Hang a trolley's battery under its deck, so that it can be taken out from below. Positions are from the battery's centre in plan; heights are from the underside of the bearers.

- Battery: 92 mm fore and aft, 212 across, 92 high, 2.2 kg, edges rounded to 4 mm. Its underside lies 77.5 mm below the bearers, and it stands up between them.
- Two bearers, 20 mm wide, run across at 60 mm ahead and behind. Slots along their undersides take M5 nuts anywhere.
- A foam pad on the battery presses it down from the deck.
- The power plug, 20 mm in diameter, leaves the right end 50 mm above the battery's underside.
- The battery may not shift when the trolley brakes or hits a sill.
- Floors are damp at times.

The yearly number is 50.

A folded pan does this in one piece without tools of its own: 5052-H32 sheet, 1.52 mm thick, laser-cut, bent to a 1.6 mm inside radius and powder coated against damp.

The front and rear walls rise the full 79 mm and turn outward into 22 mm flanges, which lie flat under the bearers. Each flange has two 5.5 mm holes, 170 mm apart and 60 mm from the middle, under the bearers' slots. Four M5 screws release the tray with its battery.

Inside it measures about 93 x 213 mm, so the battery has 1 mm of play in length and in width, and the pad holds it down.

The end walls are only 24 mm high. That stops the battery from sliding out sideways and stays well under the plug. All walls end about 4 mm short of the corners, so the bends don't meet and need no welding. Water that gets in can drain there.

The model, in build123d:

```python
"""Battery tray."""

from build123d import *

UP = (Align.CENTER, Align.CENTER, Align.MIN)
BAR = 20
DECK_Z = 225
FRAME_Z = DECK_Z - 2 * BAR
SHEET, BEND_R = 1.52, 1.6
BATTERY_Z = 106
BATTERY_TRAY = (96, 216)
BATTERY_LIP = 24
BATTERY_HOLES = (120, 170)
FLANGE = 22
CLEAR = {3: 3.4, 4: 4.5, 5: 5.5, 6: 6.6}


def folded(corners, width):
    """Sheet along a line of (x, z) corners, with round bends, as wide as width along y."""
    with BuildPart(mode=Mode.PRIVATE) as sheet:
        with BuildSketch(Plane.XZ):
            with BuildLine():
                FilletPolyline(*corners, radius=BEND_R + SHEET / 2)
            trace(line_width=SHEET)
        extrude(amount=width / 2, both=True)
    return sheet.part


RELIEF = BEND_R + SHEET + 1  # walls stop this far short of a corner


def tray(span, width, depth, lip):
    """A pan with hanging flanges at +-x and plain walls at +-y; its underside lies on z = 0."""
    x, y, low, top = (span - SHEET) / 2, (width - SHEET) / 2, SHEET / 2, depth - SHEET / 2
    with BuildPart(mode=Mode.PRIVATE) as pan:
        add(folded([(-span / 2 - FLANGE, top), (-x, top), (-x, low), (x, low), (x, top), (span / 2 + FLANGE, top)], width - 2 * RELIEF))
        add(folded([(-y, lip), (-y, low), (y, low), (y, lip)], span - 2 * RELIEF), rotation=(0, 0, 90))
    return pan.part


with BuildPart() as pan:
    add(tray(*BATTERY_TRAY, FRAME_Z - BATTERY_Z, BATTERY_LIP))
    with GridLocations(*BATTERY_HOLES, 2, 2):
        Cylinder(CLEAR[5] / 2, FRAME_Z, align=UP, mode=Mode.SUBTRACT)

result = pan.part
```
